- On a powered hand brace, two straps hold a hinged door shut round the forearm. Each strap's tail closes on one of these parts.
- Surface: the outside of a smooth nylon cuff, 66 mm in diameter. Angles run round it from the back of the forearm toward the little finger.
- Free arc: from 1°, where a rail ends, to 115°, where the cuff ends. The door begins beyond a gap.
- Strap: loop tape, 25 mm wide. It comes from the door toward the rail, and its tail must also hold on a thicker, swollen arm.
- Pull along the strap: about 46 N.
- Opened several times a day with one hand; sweat.
- 60 a year.

One-handed closing and a changing arm size both call for a fastening without fixed positions. Hook tape against the strap's loops gives that, and peels open. Self-adhesive tape 1 mm thick follows the cuff and leaves its wall whole.

The patch is 25 mm wide, like the strap, so no hooks are left bare beside it to catch on clothing.

Length comes from adjustment as well as from strength. The patch runs from 20° to 112°, about 54 mm along its middle. With the tail pressed down over all of it, 46 N gives 46 / (54 × 25) = 0.03 N/mm² in shear. On a thicker arm the tail reaches less far and the stress rises in proportion, so the hold is to be tested at the shortest lap.

The ends keep clear of the rail and of the cuff's open edge, where the tape could be lifted. The strip is cut straight and laid round the cuff.

CAD program (FreeCAD, mm):

```python
"""Cuff patch, bent as it lies on the cuff.

The origin is on the cuff's surface at the patch's 20° end, midway across its width.
X starts off toward the little finger, Z points outward, and the cuff's axis runs along Y at z = -33.
"""

import FreeCAD as App
import Part
from FreeCAD import Vector

CUFF_R = 33
HOOK_T = 1
CUFF_PATCH = (25, HOOK_T, (-92, CUFF_R))

width, thick, (angle, radius) = CUFF_PATCH
y = width / 2
section = Part.Face(Part.makePolygon([
    Vector(0, -y, 0),
    Vector(0, y, 0),
    Vector(0, y, thick),
    Vector(0, -y, thick),
    Vector(0, -y, 0),
]))

result = section.revolve(Vector(0, 0, -radius), Vector(0, 1, 0), abs(angle))
Part.show(result)
```
